Until a fibre is connected, an SC port has to stay clean. Please design what closes it; one ships with each of 100,000 modules a year, and technicians pull it out by hand.

Measure inward from the port's face and sideways from its axis; left and right are as seen looking out of the port, key slot up. The mouth is 9.2 x 7.5 and 3.4 deep. Behind it two sprung hooks stand 5.3 apart, from 3.6 to 5.2 deep. The optical barrel, 4.65 in diameter, starts at 7.3 and should be covered itself. A key slot 2.2 wide runs through the top wall, from the face to 7.1 deep.

Outside, a wire handle stands against the face, its inner edges 4.9 to the right and 6.9 to the left. It must be able to stay shut with the port closed. Up to 10 mm may stick out.

The port needs closing at the mouth and, because the key slot runs on behind it, at the barrel too, by something that grips without scratching. One EPDM rubber moulding does both.

A 9.0 x 7.4 spigot, 3.3 deep, fills the mouth loosely. A rib on each side brings its width to 9.6, so the rubber is squeezed 0.2 a side and holds. A stem 5.25 wide passes between the hooks and ends in a cup 5.7 wide, which the rubber and the hooks let through. The cup's 4.45 bore grips the 4.65 barrel and covers its first 1.5 mm.

Outside, the flange is 11.3 x 8.2 and covers the mouth. It is centred 1.0 left of the port's axis, so that it fits between the handle's legs with 0.25 each side. A narrower neck, 8.2 x 5.4, and a 9.6 x 6.8 cap give fingers an edge to pull on. In all 8.3 mm sticks out.

The model, in OpenSCAD:

```openscad
// Dust plug. Its origin lies in the port's face, level with the port's axis and 1.0 left of it; x points right, y out of the port.

$fn = 96;
eps = 0.01;

AXIS_X = 1.0;
PORT_W = 9.2;
BARREL = 4.65;
HOOK_GAP = 5.3;
PLAY = 0.05;
NOSE_L = 15.6;
BAY_FRONT = 12.2;
PLUG_STEPS = [[11.3, 8.2, 3.6], [8.2, 5.4, 3.2], [9.6, 6.8, 1.5]]; // flange, neck, cap: width, height, length
PLUG_R = 0.3;
PLUG_W = 9.0;
PLUG_H = 7.4;
PLUG_CUP = 5.7;
PLUG_CUP_L = 3.0;
PLUG_BORE = BARREL - 0.2;
PLUG_FLOOR = -6.6;
PLUG_DEPTH = 8.8;

spigot_l = NOSE_L - BAY_FRONT - 0.1;

// where a step begins
function step_y(i) = i == 0 ? 0 : step_y(i - 1) + PLUG_STEPS[i - 1][2];

// Places children across the module, in x and z; they extrude to the rear.
module across(x, y) {
    translate([x, y, 0]) rotate([90, 0, 0]) children();
}

// block with rounded sides and a rounded top
module rounded_block(width, height, length, r) {
    hull()
        for (x = [-1, 1], y = [-1, 1])
            translate([x * (width / 2 - r), y * (height / 2 - r), 0])
                rotate_extrude() {
                    square([r, length - r]);
                    intersection() {
                        translate([0, length - r]) circle(r);
                        square([r, length]);
                    }
                }
}

// extrudes a convex outline and chamfers its far end
module chamfered_extrude(length, chamfer) {
    hull() {
        linear_extrude(length - chamfer) children();
        linear_extrude(length) offset(delta = -chamfer) children();
    }
}

module slot(length, width) {
    hull()
        for (side = [-1, 1])
            translate([side * (length - width) / 2, 0]) circle(d = width);
}

module steps() {
    for (i = [0 : len(PLUG_STEPS) - 1]) {
        width = PLUG_STEPS[i][0];
        height = PLUG_STEPS[i][1];
        length = PLUG_STEPS[i][2];
        translate([0, step_y(i), 0])
            rotate([-90, 0, 0])
                if (width > PORT_W) // flange and cap are rounded
                    rounded_block(width, height, length, PLUG_R);
                else
                    translate([0, 0, -eps])
                        linear_extrude(length + 2 * eps)
                            square([width, height], center = true);
    }
}

// spigot with two ribs that grip the port, and a cup on a stem that passes the sprung hooks and caps the barrel
module spigot() {
    across(AXIS_X, 0) {
        chamfered_extrude(spigot_l, 0.25) square([PLUG_W, PLUG_H], center = true);
        chamfered_extrude(spigot_l, 0.25) slot(PORT_W + 0.4, 1.2);
    }
}

module stem_and_cup() {
    for (part = [[HOOK_GAP - PLAY, PLUG_DEPTH], [PLUG_CUP, PLUG_CUP_L]])
        across(AXIS_X, part[1] - PLUG_DEPTH)
            linear_extrude(part[1])
                offset(r = 0.5) offset(delta = -0.5)
                    square([part[0], PLUG_CUP + 0.5], center = true);
}

difference() {
    union() {
        steps();
        spigot();
        stem_and_cup();
    }
    across(AXIS_X, PLUG_FLOOR) cylinder(d = PLUG_BORE, h = PLUG_DEPTH);
}
```
